When a robot's lower arm overruns its range, this pin on the arm strikes a stop on the turret, 188 mm from the shoulder axis: a steel bar at one end of the range, a lug of the turret's own ductile iron at the other. It stands in a machined boss of ductile iron, 84 mm across, with 90 mm of solid iron behind the face; from that face, the turret's stops cover the zone from 40 to 60 mm out. A bought polyurethane sleeve, bore 34, outside 48 and 24 mm long, must cover that zone. The pin has to stay straight under 48 kN, the drive's peak with gravity, but in a full-speed run-in it must absorb 1.7 kJ and pass on no more than about 120 kN. A bent pin is changed on site. 300 a year, plus spares.

The pin is a fuse, so I want a tough steel with a modest yield point: S355, turned, with its seat ground. The load acts 50 mm from the face. 48 kN gives 2.4 kN m, and at 42 mm diameter that is about 330 MPa, just elastic. A 46 mm pin would pass on a third more, (46/42)³. This one, with its 14 mm bore and the 335 MPa of S355 at this thickness, is fully plastic at (42³ − 14³)/6 × 335 = 4.0 kN m, or 80 kN, and hardens toward 120 kN as it bends. Over that rise the force averages about 100 kN, so 1.7 kJ takes about 17 mm of travel.

It stands out 60 mm. The last 24 mm are turned down to 35 mm, so the sleeve is stretched on and rests against a shoulder. The other 65 mm are pressed into the arm with 0.07 mm of interference. An M16 thread in the end draws a pin that is still nearly straight, and a 14 mm hole right through lets air out of the blind seat. After a full blow the end leans about 19°, 17 mm in 50, too far for a straight pull: the pin is then sawn off at the face, its 14 mm hole tapped M16, and the stub drawn by that.

The model, in build123d:

```python
"""Shoulder stop pin. Its free end lies on z = 0, and the arm's face at z = -60."""

import math
from typing import NamedTuple
from build123d import *

PITCH = {3: 0.5, 4: 0.7, 5: 0.8, 6: 1, 8: 1.25, 10: 1.5, 12: 1.75, 14: 2, 16: 2}


class Bolts(NamedTuple):
    """Screws or dowels across a joint face, whose z points to their heads. grip: how much of their length lies above that face."""

    face: Location
    points: tuple
    size: int
    length: float
    grip: float

    @property
    def thread(self):
        return math.ceil(self.length - self.grip + 2 * PITCH[self.size])

    @property
    def drilled(self):
        return math.ceil(self.thread + 2 * PITCH[self.size])

    def within(self, frame):
        return self._replace(face=frame.inverse() * self.face)

    def places(self, z=0):
        return [self.face * Pos(x, y, z) for x, y in self.points]

    def heads(self, *frames):
        return [frame * place for frame in frames for place in self.places(self.grip)]

    def single(self, k):
        """One of them alone, as seen from the first."""
        (x, y), (u, v) = self.points[0], self.points[k]
        return self._replace(face=self.face * Pos(x, y), points=((u - x, v - y),))


class Turned(NamedTuple):
    """Outer and inner contour as (radius, z), both rising, and grooves as (floor diameter, from, to)."""

    outside: tuple
    inside: tuple
    grooves: tuple = ()


def stepped(z, *steps):
    """A contour from z through steps of (diameter, up to z)."""
    starts = (z, *(to for _, to in steps))
    return tuple(p for (d, to), start in zip(steps, starts) for p in ((d / 2, start), (d / 2, to)))


def contour(outside, inside=None, grooves=(), edge=0.5):
    """A turned section with its outer corners and bore mouths chamfered."""
    inside = inside or ((0, outside[0][1]), (0, outside[-1][1]))
    loop, sides = [Vector(p) for p in (*outside, *inside[::-1])], ([], [])
    for k, p in enumerate(loop):
        a, b = loop[k - 1] - p, loop[(k + 1) % len(loop)] - p
        size = min(edge, 0.4 * a.length, 0.4 * b.length)
        sharp = p.X > 0 and b.normalized().cross(a.normalized()).Z > 0.99
        sides[k >= len(outside)].extend((q.X, q.Y) for q in ((p + a.normalized() * size, p + b.normalized() * size) if sharp else (p,)))
    return Turned(tuple(sides[0]), tuple(sides[1][::-1]), grooves)


FLOOR = Location()
BUFFER_LONG = 24
MAIN_POST_D = 35
J2_PIN_D, J2_PIN_FREE, J2_PIN_DEEP, J2_PIN_PRESS, J2_PIN_PULLER = 42, 60, 65, 0.07, Bolts(FLOOR, ((0, 0),), 16, 20, 0)  # tight in any milled seat; it goes in with about 70 kN
J2_PIN = contour(stepped(-J2_PIN_FREE - J2_PIN_DEEP, (J2_PIN_D + J2_PIN_PRESS, -BUFFER_LONG), (MAIN_POST_D, 0)), edge=1)


def revolved(face, points):
    """A solid of revolution about the face's z through (radius, z); a third number rounds that corner."""
    with BuildPart() as solid:
        with BuildSketch(Plane.XZ) as section:
            with BuildLine():
                Polyline(*[p[:2] for p in points], close=True)
            make_face()
            for p in points:
                if len(p) > 2:
                    fillet(section.vertices().sort_by_distance((p[0], p[1], 0))[0], p[2])
        revolve(axis=Axis.Z)
    return solid.part.moved(face)


def rod(face, d, start, end):
    return Solid.make_cylinder(d / 2, end - start, Plane.XY.offset(start)).moved(face)


def cut(*tools):
    add(list(tools), mode=Mode.SUBTRACT)


def turn(shape):
    """Starts a piece from its turned section."""
    add(revolved(FLOOR, (*shape.outside, *shape.inside[::-1])))
    for d, start, end in shape.grooves:
        cut(revolved(FLOOR, stepped(start, (d, end)) + stepped(start, (d + 8, end))[::-1]))


def tapped(bolts, through=0):
    core = bolts.size - PITCH[bolts.size]
    steps = stepped(-through, (bolts.size, 0.5)) if through else stepped(-bolts.drilled, (core, -bolts.thread), (bolts.size, 0.5))
    hole = revolved(FLOOR, ((0, steps[0][1]), *steps, (0, 0.5)))
    cut(*(hole.moved(place) for place in bolts.places()))


shape = J2_PIN
puller = J2_PIN_PULLER

with BuildPart() as pin:
    turn(shape)
    tapped(puller)
    cut(rod(FLOOR, puller.size - PITCH[puller.size], shape.outside[0][1], 0))  # vents its seat

result = pin.part
```
